This air-filled span lies over a finger joint in a rehabilitation glove. Pressure lengthens it and curls the finger; vacuum straightens it.

- Datum: the near bracket's face, on the span's axis. The far bracket's face is at 36.6 mm.
- Each bracket has a spigot 14.2 mm in diameter and 2.8 mm long, with beads of 14.5 mm. A ring of 15.9 mm bore clamps the span's end onto it, with a recess 17.9 mm wide and 0.75 mm deep at the face. The joint must be airtight.
- Halfway, a clip 3.6 mm wide with a bore of 14.7 mm holds the span on the joint.
- The finger's hinge lies 15 mm from the axis and bends up to 90 degrees.
- At 120 kPa, 0.28 N m must be left at 70 degrees and 0.14 at 90. Limits: +130 and −60 kPa.
- Room: 22 mm across.
- Flexible lengths of up to 14 mm, held at both ends, stay straight at this pressure.
- 180,000 a year.

Thrust sets the diameter. Crests of 21.5 mm over a bore of 13.6 mm give a mean of 17.55 mm, so 120 kPa pushes with 29 N and gives 0.435 N m on the 15 mm lever.

A 90 degree bend lengthens the span by 23.6 mm. Twelve ribs at 2.3 mm pitch share that, 2 mm each. Stretching their 0.6 mm walls costs an estimated 0.14 N m at 70 degrees and 0.22 at 90, which leaves 0.29 and 0.21. They stand in two groups of six, each 13.8 mm long, with a plain land of 3.4 mm for the clip between them.

TPE is injected over a steel core, which sets the wall and the cuffs' 14 mm bore. The roots have to stretch 49 % over the core's crests. A thin wall behind the far cuff lets air blow the span off; its 3 mm hole is later the air's way on.

Each cuff is 1 mm thick, and the ring squeezes it by 15 %, or 30 % at the beads. A 17.6 mm flange keeps it behind the ring.

The part in FreeCAD (millimetres):

```python
"""Long bellows. Z runs along the span's axis; the near bracket's face, the brief's datum, is at Z = 1, and the far bracket's at Z = 37.6."""

import math
import FreeCAD as App
import Part
from FreeCAD import Vector

CREST_D, ROOT_BORE, RIB_PITCH, FOLD_R, BELLOWS_WALL = 21.5, 13.6, 2.3, 0.55, 0.6  # the folds' radius is that of the wall's middle
SPANS, LAND = {"Long bellows": (6, 6), "Medium bellows": (6, 4), "Short bellows": (6,)}, 3.4  # ribs between lands; six, gripped at both ends, don't squirm under 135 kPa
BULKHEAD_WAY = 3  # a wall shuts each span behind its far cuff, so that air can blow it off its core; the hole of the core's pilot is the air's way on
CUFF_BORE, CUFF_WALL, CUFF_LONG, CUFF_FLANGE = 14, 1, 2.8, (17.6, 0.7)
COLLAR_WEB = 2
WEB_FACE = COLLAR_WEB / 2
CUFF_END = WEB_FACE + CUFF_LONG


def half_section(profile):
    """A face through corners (radius, height), to be revolved about Z."""
    points = [Vector(r, 0, z) for r, z in profile]
    return Part.Face(Part.makePolygon(points + points[:1]))


def revolve(face):
    return face.revolve(Vector(0, 0, 0), Vector(0, 0, 1), 360)


def span_pitch(span):
    return 2 * CUFF_END + RIB_PITCH * sum(SPANS[span]) + LAND * (len(SPANS[span]) - 1)


def half_rib(out, root, crest):
    """Points of the root fold and the crest fold between those heights, each from its tip to the flank, on the wall's outer face (out = 1) or its inner (-1)."""
    low = Vector((ROOT_BORE + BELLOWS_WALL) / 2 + FOLD_R, 0, root)
    high = Vector((CREST_D - BELLOWS_WALL) / 2 - FOLD_R, 0, crest)
    lean = math.atan2(RIB_PITCH / 2, high.x - low.x) - math.asin(2 * FOLD_R / (high - low).Length)
    normal, inward = Vector(-math.sin(lean), 0, math.copysign(math.cos(lean), crest - root)), Vector(-1, 0, 0)
    ways = (inward, (inward + normal).normalize(), normal)
    return [[centre + way * radius for way in ways]
            for centre, radius in ((low, FOLD_R - out * BELLOWS_WALL / 2), (high, -FOLD_R - out * BELLOWS_WALL / 2))]


def rib_edges(out, z, ribs):
    """A group of ribs from height z up, with each whole fold as one arc."""
    sides = [half_rib(out, z + (k + side) * RIB_PITCH, z + (k + 0.5) * RIB_PITCH) for k in range(ribs) for side in (0, 1)]
    edges = [Part.Arc(*sides[0][0]).toShape()]
    for i, (root, crest) in enumerate(sides):
        edges.append(Part.LineSegment(root[-1], crest[-1]).toShape())
        if i + 1 < len(sides):
            fold = 1 - i % 2  # crests and roots take turns
            edges.append(Part.Arc(sides[i][fold][-1], sides[i][fold][0], sides[i + 1][fold][-1]).toShape())
    edges.append(Part.Arc(*sides[-1][0]).toShape())
    return edges


def bellows_solid(span, out):
    """From the axis to the wall's outer face (out = 1) or its inner (-1), with both cuffs."""
    root, end, z, edges = ROOT_BORE / 2 + BELLOWS_WALL * (out > 0), span_pitch(span), CUFF_END, []
    for group, ribs in enumerate(SPANS[span]):
        if group:
            edges.append(Part.LineSegment(Vector(root, 0, z), Vector(root, 0, z + LAND)).toShape())
            z += LAND
        edges += rib_edges(out, z, ribs)
        z += ribs * RIB_PITCH
    edges += Part.makePolygon([Vector(root, 0, z), Vector(0, 0, z), Vector(0, 0, CUFF_END), Vector(root, 0, CUFF_END)]).Edges
    ribs = Part.Face(Part.Wire(edges))
    r, flange, top = CUFF_BORE / 2 + CUFF_WALL * (out > 0), WEB_FACE + CUFF_FLANGE[1], CUFF_END + RIB_PITCH / 2
    if out > 0:
        foot = [(CUFF_FLANGE[0] / 2, WEB_FACE), (CUFF_FLANGE[0] / 2, flange), (r, flange)]
    else:
        foot = [(r, WEB_FACE)]
    cuff = [(0, WEB_FACE)] + foot + [(r, top), (0, top)]
    near_cuff = half_section(cuff)
    far_cuff = half_section([(r, end - z) for r, z in cuff])
    return revolve(ribs).fuse(revolve(near_cuff)).fuse(revolve(far_cuff))


def bulkhead(span):
    far, r = span_pitch(span) - CUFF_END, ROOT_BORE / 2 + BELLOWS_WALL
    return half_section([(BULKHEAD_WAY / 2, far), (r, far), (r, far - BELLOWS_WALL), (BULKHEAD_WAY / 2, far - BELLOWS_WALL)])


span = "Long bellows"

part = bellows_solid(span, 1)
part = part.cut(bellows_solid(span, -1))
part = part.fuse(revolve(bulkhead(span)))

result = part.removeSplitter()
Part.show(result)
```
